The front of a large breaker is a plastic moulding. Its flat lower face needs a hard, neat cover, which also stops the padlocking tab when that is pushed home.

Coordinates are x and z from the window's centre. The flat face reaches x = ±86, from z = −171 to a ledge at z = 62. Through it come:
- the trip button at (−21, −98), in a raised collar 29 mm in diameter and 4 mm high;
- the close button, 24 mm, at (−21, −132);
- a 9 mm reset knob at (−53, −131);
- the tab's neck, 7.4 × 19.4 mm, at (−55, −98). Its head, 10 × 24 mm, must come to rest on the cover.

The moulding has pilot holes for 4.2 mm tapping screws at (±73, −148). Fingers touch this face daily. 240 a year.

A flat cover with a few openings is a plain laser job: 1.5 mm DC01, powder-coated for wear by hands. It measures 166 × 229 mm with 4 mm corners. That leaves about 3 mm of the moulding visible at the sides and 0.5 mm to the ledge.

Both buttons get 30 mm holes. The trip button's collar passes with 0.5 mm all round and helps to locate the plate. The holes are 34 mm apart, so 4 mm of steel remains between them; this is the narrowest web.

The reset knob has a 10 mm hole. The tab's opening is 9 × 21 mm: wider than the neck, but smaller than the head, which therefore lands on steel.

Two 4.5 mm holes near the foot take the screws. The upper edge has none and relies on the plate's own flatness, which is the compromise here.

The part in OpenSCAD (millimetres):

```openscad
// Face plate.

$fn = 96;

trip = [-21, -98];
close = [-21, -132];
MAIN_FACE_SCREWS = [[-73, -148], [73, -148]];
LOCK_TAB_AT = [-55, -98];
RESET_AT = [-53, -131];
BUTTON_D = 24;

plate_t = 1.5;
plate_size = [166, 229];
plate_at = [0, -53];
corner_r = 4;

module holes(d, spots) {
    for (at = spots)
        translate(at) circle(d = d);
}

module outline() {
    translate(plate_at)
        offset(r = corner_r)
            square(plate_size - 2 * [corner_r, corner_r], center = true);
}

module plate() {
    // drawn in x and z, with the back face at y = 0
    rotate([90, 0, 0])
        linear_extrude(plate_t)
            difference() {
                outline();
                holes(BUTTON_D + 6, [trip, close]);
                holes(10, [RESET_AT]);
                translate(LOCK_TAB_AT) square([9, 21], center = true);
                holes(4.5, MAIN_FACE_SCREWS);
            }
}

plate();
```
